Inside a robot's leg, a shelf is welded round a steel column. Datum: the column's axis, x aft, millimetres. The column is 40 × 40 box tube to EN 10219, so its true size varies a little. Two 24 wide steel straps, on the column's front and rear, come up to the shelf's underside and are welded to it.

The two halves of the shin cover close round the shelf. Their inside is 212 across, centred at x 3. Four radial M3 screws hold them, 6° either side of straight ahead and straight aft. The hip covers, about 1 kg, stand on a foam ring near the shelf's rim. A 60 mm fan hangs underneath at x 58 and blows upward; its M4 screws are on a 50 square. Two cable looms pass at y ±45 through grommets for 25 mm holes. 100 a year, indoors.

The radial screws set the thickness. An M3 thread in the edge of 6 mm plate keeps 1.5 mm of steel above and below it; the hips and the fan would need far less. The threads run 8 mm deep.

The plate is a disc 211.8 mm across, centred 3 mm aft like the covers, so they close on it with 0.1 mm all round and it holds them in shape. S235 welds to the column and is coated together with it.

The square hole is 41 mm, to pass any tube within its tolerance. I shift it 0.5 mm aft, so that the plate can be pushed against the tube's front face for welding, which fixes it fore and aft. Sideways it can still slide 0.5 mm either way on a 40 mm tube, more than the covers' 0.1 mm allows, so the gaps left and right of the tube are made equal before the plate is tacked. The fan blows through a 57 mm hole and screws into four M4 threads. Laser cutting makes the outline and openings; the edge holes are drilled and tapped afterwards.

The model, in build123d:

```python
"""Knee plate. The hips stand on it, the shins are screwed to its edge, and the fan hangs under it."""

import math
from build123d import *

WALL = 3
BOND = 0.1
KNEE_X, KNEE_R = 3, 109
JOGGLE_Z = 410
PITCH = {3: 0.5, 4: 0.7, 5: 0.8, 6: 1, 8: 1.25, 10: 1.5}
COLUMN = 40
KNEE_FOAM_SQUEEZED = 7
KNEE_HOLE = 41
KNEE_HOLE_R = 3
KNEE_T, KNEE_TOP, KNEE_SCREW_TURN = 6, JOGGLE_Z - KNEE_FOAM_SQUEEZED, 6
FAN_X = 58
FAN_PITCH = 50
FAN_BORE = 57
GROMMET_Y = 45
GROMMET_D = 25
DOWN = (Align.CENTER, Align.CENTER, Align.MAX)
SIDES = (-1, 1)  # left, right


def sin(degrees):
    return math.sin(math.radians(degrees))


def cos(degrees):
    return math.cos(math.radians(degrees))


def polar(radius, degrees):
    return radius * cos(degrees), radius * sin(degrees)


def grid(wide, high, x=0, y=0):
    return [(x + i * wide / 2, y + j * high / 2) for i in SIDES for j in SIDES]


def facing(x, y, z, bearing, rise):
    """A plane at that point which looks that way, its x level."""
    return Plane((x, y, z), x_dir=(-sin(bearing), cos(bearing), 0), z_dir=(*polar(cos(rise), bearing), sin(rise)))


def holes(d, points, plane=Plane.XY, depth=None):
    """Holes that go depth into the plane, or right through a wall that lies at it."""
    with Locations(*[plane.location * Pos(*point) for point in points]):
        Cylinder(d / 2, depth or 30, align=DOWN if depth else Align.CENTER, mode=Mode.SUBTRACT)


def tapped(d, points, plane, depth):
    """Blind threads, with the tapping drill's run-on."""
    holes(d, points, plane, depth)
    holes(d - PITCH[d], points, plane, depth + 3 * PITCH[d])


def discs(d, points=((0, 0),)):
    with BuildSketch() as sketch:
        with Locations(*points):
            Circle(d / 2)
    return sketch.sketch


def window(size, r, at=(0, 0)):
    with BuildSketch() as sketch:
        with Locations(at):
            RectangleRounded(*size, r)
    return sketch.sketch


KNEE_SCREWS = [facing(*(Vector(KNEE_X, 0, KNEE_TOP - KNEE_T / 2) + polar(KNEE_R, side * turn)), side * turn, 0) for side in SIDES for turn in (KNEE_SCREW_TURN, 180 - KNEE_SCREW_TURN)]

with BuildPart() as plate:
    with BuildSketch():
        add(discs(2 * (KNEE_R - WALL - BOND), [(KNEE_X, 0)]))
        add(window((KNEE_HOLE, KNEE_HOLE), KNEE_HOLE_R, ((KNEE_HOLE - COLUMN) / 2, 0)), mode=Mode.SUBTRACT)  # pushed against the tube's front face for welding
    extrude(amount=KNEE_T)
    holes(FAN_BORE, [(FAN_X, 0)])
    holes(4, grid(FAN_PITCH, FAN_PITCH, FAN_X))
    holes(GROMMET_D, [(0, side * GROMMET_Y) for side in SIDES])
    for screw in KNEE_SCREWS:
        tapped(3, [(0, KNEE_T - KNEE_TOP)], screw.offset(-WALL), 8)

result = plate.part
```
